A travelling bridge pulls its energy chain along by a cranked arm. A sloping strut rises from the bridge, and a level bar carries on outward to the chain. The level bar is wanted here.

- Datum: where the axes of strut and bar meet. x points outward, y along the bridge's travel, z up.
- The strut is a 30 mm square steel tube with 2 mm walls. It arrives from below at 45 degrees, and its end is cut at half that angle to match the bar.
- A 6 mm steel plate for the chain is welded below the bar. Its top is at z = -15, and it spans x = 16 to 156 and y = -15 to 120.
- The chain pulls with up to 150 N along y, at x = 86.
- Five a year, for a dusty hall; painted after welding.

The pull is light: at the joint it bends the bar by 150 × 86 = 12.9 N m. A 30 × 30 × 2 mm tube has a section modulus of about 1,810 mm³, so it sees 7 N/mm². The section matches the strut, which lets the two meet wall to wall, and it puts the underside on the plate at z = -15.

The material is S235, sawn from stock and welded to both neighbours.

The inner end is cut at 22.5 degrees, half of the 45 degree turn, so both tubes show the same outline at the joint. The outer end is square at 156 mm, flush with the plate's edge, so the plate is backed from x = 16 to its outer edge. No holes are needed, since the chain is screwed to the plate.

CAD program (build123d, mm):

```python
"""Tow bar. It is drawn upright from the datum: the program's z points outward along the bar, and its x points up."""

from build123d import *

SPAN = 9300  # runway centres
TOW = (30, 30, 2, 4)
TUBE_CAP_T = 4
FOOT = (200, 230, 12)  # the bridge's foot at each runway: along the bridge, across it, thickness
UPPER_HALF = SPAN / 2 + FOOT[0] / 2  # from the bridge's middle to the end of its upper tube, without the end cap
TOW_RISE = 100
TOW_TIP = SPAN / 2 + 360
TOW_KNEE = UPPER_HALF + TUBE_CAP_T + TOW_RISE


def stock_section(stock, plane=Plane.XY):
    w, h, *hollow = stock
    with BuildSketch(plane) as section:
        if hollow:
            wall, r = hollow
            RectangleRounded(w, h, r)
            RectangleRounded(w - 2 * wall, h - 2 * wall, r - wall, mode=Mode.SUBTRACT)
        else:
            Rectangle(w, h)
    return section.sketch


def sawn_bar(stock, length, start=0, end=0):
    """A tube or bar along z. Its ends cross the axis at 0 and at length, and rise toward +x by their mitres."""
    over = stock[0] if start or end else 0
    with BuildPart() as bar:
        extrude(stock_section(stock, Plane.XY.offset(-over)), amount=length + 2 * over)
        if over:
            split(bisect_by=Plane.XY.rotated((0, -start, 0)))
            split(bisect_by=Plane(Pos(0, 0, length) * Rot(0, -end, 0)), keep=Keep.BOTTOM)
    return bar.part


TOW_BAR = (TOW_TIP - TOW_KNEE, -22.5, 0)

result = sawn_bar(TOW, *TOW_BAR)
```
